A powered cart carries its driven axle below a welded tube frame. One hanger on each side joins the two.

Datum: the middle of the axle pad's top face, with x along the cart, y outward and z up.
- The pad is 88 mm long in x and 36 mm wide, with two M8 threads at x = ±34 mm.
- The frame tube is 28 mm in diameter and runs along x. Its axis lies at y = 33 mm, z = 156 mm. The hanger is welded to it.
- With the cart's arm loaded and stretched over one corner, the axle pushes up on one pad with about 2.3 kN.
- Each wheel drives with up to 270 N along x.
- The axle must come off with hand tools.
- Indoor use, on dusty floors.
- 80 a year.

The pad lies 33 mm inside the tube and 142 mm below its underside, so one L covers both offsets. I cut it from 5 mm S235 and fold it once; it is powder coated after welding.

The upright stands centrally under the tube and butts against its underside. The foot turns inward over the pad, with two 9 mm holes for M8 screws.

Taken at the bolt line, 2.3 kN × 33 mm = 76 Nm bends the fold. A width of 100 mm gives a section modulus of 100 × 5²/6 = 417 mm³ and a stress of 182 MPa, below the steel's 235 MPa. The same width lies along the cart, so the upright resists the driving force edgewise. It also gives a 100 mm weld at the tube.

The model, in FreeCAD:

```python
"""Axle hanger."""

import math

import FreeCAD as App
import Part
from FreeCAD import Vector

SIDES = (-1, 1)
CLEAR = {3: 3.4, 4: 4.5, 5: 5.5, 6: 6.6, 8: 9, 10: 11, 12: 13.5}


def around(at, dx, dy):
    return [(at[0] + s * dx, at[1] + s * dy) for s in SIDES]


FRAME_Y = 265
FRAME_Z = 308
FRAME_D = 28
HANGER_T, HANGER_W, HANGER_FOOT, PAD_Z, PAD_Y, PAD_X = 5, 100, 55, 152, 232, 34
HANGER_H = FRAME_Z - FRAME_D / 2 - PAD_Z


def strip(points, t, x):
    """The section of a bent sheet along its middle line, with an inside radius of 1.5 thicknesses."""
    (y0, z0), (y1, z1), (y2, z2) = points  # along y, then up z
    yc, zc = y1 - 2 * t, z1 + 2 * t  # centre of the bend
    inner, outer = 1.5 * t, 2.5 * t
    k = math.sqrt(0.5)

    a = Vector(x, y0, z0 - t / 2)
    b = Vector(x, yc, zc - outer)
    c = Vector(x, yc + outer, zc)
    d = Vector(x, y2 + t / 2, z2)
    e = Vector(x, y2 - t / 2, z2)
    f = Vector(x, yc + inner, zc)
    g = Vector(x, yc, zc - inner)
    h = Vector(x, y0, z0 + t / 2)
    edges = [
        Part.LineSegment(a, b),
        Part.Arc(b, Vector(x, yc + outer * k, zc - outer * k), c),
        Part.LineSegment(c, d),
        Part.LineSegment(d, e),
        Part.LineSegment(e, f),
        Part.Arc(f, Vector(x, yc + inner * k, zc - inner * k), g),
        Part.LineSegment(g, h),
        Part.LineSegment(h, a),
    ]
    return Part.Face(Part.Wire([edge.toShape() for edge in edges]))


web = FRAME_Y - PAD_Y
section = strip([(web - HANGER_FOOT, HANGER_T / 2), (web, HANGER_T / 2), (web, HANGER_H)], HANGER_T, -HANGER_W / 2)
hanger = section.extrude(Vector(HANGER_W, 0, 0))
for x, y in around((0, 0), PAD_X, 0):
    hanger = hanger.cut(Part.makeCylinder(CLEAR[8] / 2, HANGER_T, Vector(x, y, 0)))

result = hanger
Part.show(result)
```
